Two cylinders tilt a fork frame, each pushing forward with up to 35 kN through a 16 mm pin. The pin turns in a pressed-in bush, 18 mm outside and 20 long. Around it is a window in a steel arm 20 thick. Measured from the pin's centre, the window reaches 12.7 back, 15.9 forward to a flat steel face that takes the push, and 15.5 up and down. As the frame swings through 6°, the pin moves up and down in the window by about a millimetre. The cylinder's clevis embraces the arm with a gap of 20.6. Design the piece that passes the push from bush to window, for 300 a year.

A round pin straight on the flat face would touch along a line and dig in. A block gives the push a flat to slide on. Phosphor bronze slides on steel under high pressure at this crawling speed, and the shape is a plain piece of 25 x 20 flat bar, sawn a little long, milled on its front and back faces to 28.2, then drilled and reamed to 18 for the bush. Those two faces slide and set the play, so they can't be left as sawn.

It is 25 high and 20 thick, so its front face has 500 mm² and bears 35,000 / 500 = 70 MPa at worst. In the window it has 3 of travel up and down, for a need of about one.

Lengthwise it reaches 12.5 back and 15.7 forward, which leaves 0.2 at each end, so the tilt has little lost motion. It needs no fixing: the clevis keeps it in the window sideways.

CAD program (build123d, mm):

```python
"""Die block."""

from build123d import *

CUT = Mode.SUBTRACT
FORK_X = 1495
FORK_T = 40
BAR_X = FORK_X - FORK_T
LOWER_BAR = (35, 140)
CARRIAGE_T = 20
TILT_PIN_AT = (1386, 115)
DIE_BLOCK = 25
DIE_BUSH = 18
PAD = (90, 70, 8)
SHOE_T = 10


def span(size, middle=0):
    return middle - size / 2, middle + size / 2


def block(x, y, z, r=0, mode=Mode.ADD):
    """A box between limits; r rounds the edges along z."""
    box = Solid.make_box(abs(x[1] - x[0]), abs(y[1] - y[0]), abs(z[1] - z[0]), Plane((min(x), min(y), min(z))))
    add(box.fillet(r, box.edges().filter_by(Axis.Z)) if r else box, mode=mode)


def peg(d, ends, spots=((0, 0),), axis="z", mode=Mode.ADD):
    """Cylinders along an axis between two ends; the spots give the other two coordinates."""
    k = "xyz".index(axis)
    way = [float(i == k) for i in range(3)]
    add([Solid.make_cylinder(d / 2, abs(ends[1] - ends[0]), Plane((*s[:k], min(ends), *s[k:]), z_dir=way)) for s in spots], mode=mode)


def bore(d, ends, spots=((0, 0),), axis="z"):
    peg(d, ends, spots, axis, CUT)


PAD_X = BAR_X - LOWER_BAR[0] - 0.1 - PAD[2]
SHOE_X = PAD_X - SHOE_T

with BuildPart() as die:
    block((-DIE_BLOCK / 2, SHOE_X - 0.2 - TILT_PIN_AT[0]), span(DIE_BLOCK), span(CARRIAGE_T))
    bore(DIE_BUSH, span(CARRIAGE_T))

result = die.part
```
